- Stiffens the 4 mm side wall of a welded aluminium hull where a track's wheels are mounted.
- Datum: x rearward from the vehicle's middle, heights from the ground.
- Lies on the wall's inner face. Floor top: 64.5. Front bulkhead's inner face: x -322.5. Rear wall's: x 350.5, with a 45° lower corner.
- Four cross members, 25 high, stand on the floor and butt on this part at x -136 to -111, -26 to -1, 31 to 56 and 251 to 276.
- Idler axle, flats 17 apart: height 151, slides x -290.5 to -260.5. Its block, 40 high, slides on the inner face.
- Road axles, 20 diameter: x -68 and 84, height 91.
- Drive axis: x 280.5, height 151. Gearbox pilot 69.92, which must float; four M8 on an 85 circle at 45°, two M8 46 below and 46 to each side.
- Each wheel: 1.03 kN, 80 outside the wall.
- Needed: 40 a year.

Each landing puts 1,030 × 80 = 82 N m into the wall. A 6 mm plate behind it makes 10 mm under every axle, and its edges carry the moment on into floor and bulkhead. 5052 suits the welds, and laser cutting suits the outline.

A 42 mm beam at height 151 joins idler and drive. At the idler it widens to 64, leaving 23 mm above and below the slot, and it ends on the bulkhead. Round the drive it becomes a 120 mm disc on a foot that reaches the floor.

The road axles sit only 26.5 above the floor, so the plate runs down to it there. Its 28 mm sill covers the ends of three of the 25 mm cross members; the drive's foot covers the fourth. A window between the two axles, with 8 mm corners, saves weight.

The drive bore is 70.5, so the gearbox pilot can find its own centre.

The part in CadQuery (millimetres):

```python
"""Doubler. Carries the axles. It is welded to bulkhead, floor and cross members as well as to the wall, so that no axle bends the wall alone. Drawn lying flat: x as on the vehicle, y the height from the ground, z the thickness"""

import math
import cadquery as cq

CLEAR = {3: 3.4, 4: 4.5, 5: 5.5, 6: 6.6, 8: 9, 10: 11}  # clearance holes
PITCH, PITCHES, TEETH = 51, 38, 16
BELT_T = 8
CLEAT_H = 18
AXLE_X = (PITCHES - TEETH) * PITCH / 4
IDLER_D = 250
ROAD_D = 130
AXLE_Z = CLEAT_H + BELT_T + IDLER_D / 2
ROAD_Z = CLEAT_H + BELT_T + ROAD_D / 2
ROAD_X = (-68, 84)
DOUBLER_T = 6
TUB_T = 3
HULL_FRONT = -327
HULL_BOTTOM = 60
KNEE = 35
TUB_INSET = 3
FLOOR_Z = HULL_BOTTOM + TUB_INSET + TUB_T / 2
DOUBLER_H, DOUBLER_DISC_D, DOUBLER_NOSE = 42, 120, (64, 90)  # the nose, round the idler's slot: height, length
SILL_X, SILL_H, TAB_W, DOUBLER_R = (-140, 130), 28, 80, 8  # the doubler's foot on the floor
SPIGOT_HOLE = 20.2
SLOT_W = 17.3
TAKE_UP, SLACKEN = 10, 20  # the take-up follows a track that has grown by 1%
GEARBOX_PCD = 85
GEARBOX_PILOT_D = 70
GEARBOX_FEET = [(-46, -46), (46, -46)]
GEARBOX_FLOAT = 0.5


def bolt_circle(diameter, count, start=0, centre=(0, 0)):
    angles = [math.radians(start + k * 360 / count) for k in range(count)]
    return [(centre[0] + diameter / 2 * math.cos(a), centre[1] + diameter / 2 * math.sin(a)) for a in angles]


GEARBOX_HOLES = bolt_circle(GEARBOX_PCD, 4, 45)


def axle_openings(drive_bore):
    slot_x = -AXLE_X + (SLACKEN - TAKE_UP) / 2
    flats = (
        cq.Workplane("XY")
        .moveTo(slot_x, AXLE_Z)
        .rect(SLACKEN + TAKE_UP + 2 * SPIGOT_HOLE, SLOT_W)
        .extrude(DOUBLER_T)
    )
    return (
        cq.Workplane("XY")
        .moveTo(slot_x, AXLE_Z)
        .slot2D(SLACKEN + TAKE_UP + SPIGOT_HOLE, SPIGOT_HOLE)
        .extrude(DOUBLER_T)
        .intersect(flats)
        .pushPoints([(x, ROAD_Z) for x in ROAD_X])
        .circle(SPIGOT_HOLE / 2)
        .extrude(DOUBLER_T)
        .pushPoints([(AXLE_X, AXLE_Z)])
        .circle(drive_bore / 2)
        .extrude(DOUBLER_T)
        .pushPoints([(AXLE_X + x, AXLE_Z + y) for x, y in GEARBOX_HOLES + GEARBOX_FEET])
        .circle(CLEAR[8] / 2)
        .extrude(DOUBLER_T)
    )


front, disc, nose, beam = HULL_FRONT + TUB_INSET + TUB_T / 2, DOUBLER_DISC_D / 2, DOUBLER_NOSE[0] / 2, DOUBLER_H / 2
neck = front + DOUBLER_NOSE[1]
window = ROAD_X[1] - ROAD_X[0] - TAB_W, AXLE_Z - beam - FLOOR_Z - SILL_H

outline = [
    (front, AXLE_Z + nose), (front, AXLE_Z - nose), (neck, AXLE_Z - nose), (neck + 30, AXLE_Z - beam),
    (ROAD_X[0] - TAB_W / 2, AXLE_Z - beam), (SILL_X[0], FLOOR_Z + SILL_H), (SILL_X[0], FLOOR_Z), (SILL_X[1], FLOOR_Z), (ROAD_X[1] + TAB_W / 2, AXLE_Z - beam),
    (AXLE_X - disc, AXLE_Z - beam), (AXLE_X - disc, FLOOR_Z), (AXLE_X + disc - KNEE, FLOOR_Z), (AXLE_X + disc, FLOOR_Z + KNEE), (AXLE_X + disc, AXLE_Z),
    (AXLE_X, AXLE_Z + beam), (neck + 30, AXLE_Z + beam), (neck, AXLE_Z + nose),
]
window_opening = (
    cq.Workplane("XY")
    .moveTo(sum(ROAD_X) / 2, FLOOR_Z + SILL_H + window[1] / 2)
    .rect(*window)
    .extrude(DOUBLER_T)
    .edges("|Z")
    .fillet(DOUBLER_R)
)
doubler = (
    cq.Workplane("XY")
    .polyline(outline)
    .close()
    .extrude(DOUBLER_T)
    .moveTo(AXLE_X, AXLE_Z)
    .circle(disc)
    .extrude(DOUBLER_T)
    .cut(window_opening)
    .cut(axle_openings(GEARBOX_PILOT_D + GEARBOX_FLOAT))
)

result = doubler
```
